At the end of a serving robot's arm, this part joins the forearm to a drinks holder. The holder should look as if it floated ahead of the arm, with no screws in sight from the front.

Positions are from the middle of the forearm's end face, y up.
- Forearm: flange 147 x 148 mm, corner radius 24, 11 mm thick. Holes for M4x20 screws from behind at (±42, ±66.5) and (±65, ±32); a hole and a slot for 4 mm dowels at (±65, 0).
- Holder: flat back, 47 mm ahead, 152 mm wide, from y = -61 to 61. M4 threads at (±42, 36) and (±42, -8), 9.5 mm deep. Between them is a tapered recess, about 56 x 30 mm and 3 mm deep.
- Load: 80 N down, 137 mm ahead of the holder's back, and 25 N at half that distance.
- The holder may be exchanged for another end piece.
- 24 a year.

Hiding the screws decides the order: the collar is screwed to the holder first, and the forearm then covers the heads. They sit in 7.8 mm counterbores 30 mm deep. That leaves 17 mm under each head, so an M4x25 enters the holder by 8 mm.

The plate repeats the flange's outline and is 20 mm thick, room for eight M4 inserts. From it a neck of 110 x 68 mm runs 27 mm forward and leaves a gap round the holder.

At the holder's back the load makes 80 N x 0.137 m + 25 N x 0.069 m = 12.7 N m. The upper screws stand 56 mm above the neck's lower edge and take about 110 N each. A tapered key on the neck's end centres the holder.

It is a PETG print, back down, with supports in the counterbores. The two dowel holes are then reamed to grip.

The part in CadQuery (millimetres):

```python
"""Wrist collar."""

import cadquery as cq

M4_CLEAR = 4.5
M4_HEAD = 7.8
M4_INSERT = 5.6
INSERT_DEPTH = 11
DOWEL_TIGHT = 3.97
DOWEL_DEPTH = 7
COLLAR_WIDE, COLLAR_HIGH, COLLAR_CORNER, COLLAR = 147, 148, 24, 20
NECK_WIDE, NECK_HIGH, NECK_LONG, NECK_RISE, NECK_GRIP = 110, 68, 27, 14, 17
NECK_SCREW, NECK_KEY = (42, 22), (56, 30, 3)


def four(x, y):
    return [(x, y), (-x, y), (-x, -y), (x, -y)]


def moved(spots, by):
    return [(x + by[0], y + by[1]) for x, y in spots]


COLLAR_SCREWS, COLLAR_DOWELS = four(42, 66.5) + four(65, 32), [(65, 0), (-65, 0)]


def block(wide, high, corner, z0, z1, at=(0, 0)):
    """A rectangle with round corners, extruded from z0 to z1."""
    return (
        cq.Workplane("XY", origin=(*at, z0))
        .box(wide, high, z1 - z0, centered=(True, True, False))
        .edges("|Z")
        .fillet(corner)
    )


def neck_key(origin):
    """The tapered key between neck and holder."""
    wide, high, deep = NECK_KEY
    return cq.Workplane("XY", origin=origin).rect(wide, high).extrude(deep, taper=45)


end, screws = COLLAR + NECK_LONG, moved(four(*NECK_SCREW), (0, NECK_RISE))
collar = (
    block(COLLAR_WIDE, COLLAR_HIGH, COLLAR_CORNER, 0, COLLAR)
    .faces(">Z").edges().chamfer(5)
    .faces("<Z").edges().chamfer(1)
    .union(block(NECK_WIDE, NECK_HIGH, 8, COLLAR, end, (0, NECK_RISE)))
    .union(neck_key((0, NECK_RISE, end)))
)

# screws into the holder, inserts and dowels for the beam
collar = (
    collar.copyWorkplane(cq.Workplane("XY"))
    .pushPoints(screws).circle(M4_CLEAR / 2).cutBlind(end)
    .pushPoints(screws).circle(M4_HEAD / 2).cutBlind(end - NECK_GRIP)
    .pushPoints(COLLAR_SCREWS).circle(M4_INSERT / 2).cutBlind(INSERT_DEPTH)
    .pushPoints(COLLAR_DOWELS).circle(DOWEL_TIGHT / 2).cutBlind(DOWEL_DEPTH)
)

result = collar
```
